- Dark mask on a furnace's control panel. It frames the display and shows where to press.
- It is stuck on a clear, flexible membrane that seals the panel. Fingers press the keys through that membrane: 3 to 4 N, 0.25 mm travel.
- Datum, mm: the display's centre; x right, y up.
- Display opening in the panel: 78 x 26.
- Keys, 11 across: x ±11 and ±33, y −27. Keys, 14 across: x 60, y 11 and −13.
- Lamps, 3 across: x −58, y 10 and −6.
- Mains rocker, rim 15 x 21, standing 2 proud: centre x −114, y −12.
- Flat panel: x ±180, y −70 to 52. A red lens fills x 93 to 121, y −54 to −46.
- Wiped with 70% ethanol.
- 400 a year.

Pressing must bend only the membrane, so the mask is open over every key. PET film of 0.3 mm resists ethanol and gives each hole a rim that a fingertip can feel. Laser cutting needs no die at 400 a year.

The sheet is 314 x 67 mm with 3 mm corners. It takes in display, keys, lamps and rocker, and its lower edge stops 3.5 mm above the red lens.

Key holes are 0.6 mm larger than the keys, at 11.6 and 14.6 mm, and the lamps get 3.4 mm. The display's window is 82 x 30 mm, 2 mm beyond the panel's opening on every side, so a slightly crooked mask hides no text. The rocker's cut-out leaves 0.3 mm round its rim.

The narrowest webs are 6.2 mm. The film can be handled and stuck down without tearing.

The model, in FreeCAD:

```python
"""Overlay."""

import FreeCAD as App
import Part
from FreeCAD import Vector

OVERLAY = (314, 67)
FILM = 0.3
OVERLAY_Y = -9
VIEW = (78, 26)
SMALL_KEY = 11
LARGE_KEY = 14
KEY_PLAY = 0.6
SMALL_KEYS, LARGE_KEYS = [(22 * (i - 1.5), -27) for i in range(4)], [(60, 11), (60, -13)]
LAMPS = [(-58, 10), (-58, -6)]
ROCKER_AT = (-114, -12)
ROCKER_RIM = (15, 21)


def box(length, width, height, x=0, y=0):
    return Part.makeBox(length, width, height, Vector(x - length / 2, y - width / 2, 0))


def holes(places, d, depth=12):
    return [Part.makeCylinder(d / 2, depth, Vector(x, y, FILM - depth)) for x, y in places]


def key_holes():
    cutters = []
    for places, d in ((SMALL_KEYS, SMALL_KEY + KEY_PLAY), (LARGE_KEYS, LARGE_KEY + KEY_PLAY), (LAMPS, 3.4)):
        cutters += holes(places, d)
    return cutters


def make_film(thickness):
    film = box(*OVERLAY, thickness, 0, OVERLAY_Y)
    corners = [e for e in film.Edges if e.BoundBox.ZLength > thickness / 2]
    film = film.makeFillet(3, corners)
    return film.cut(box(ROCKER_RIM[0] + 0.6, ROCKER_RIM[1] + 0.6, thickness, *ROCKER_AT))


overlay = make_film(FILM)
overlay = overlay.cut(box(VIEW[0] + 4, VIEW[1] + 4, FILM))
overlay = overlay.cut(key_holes())

result = overlay.removeSplitter()
Part.show(result)
```
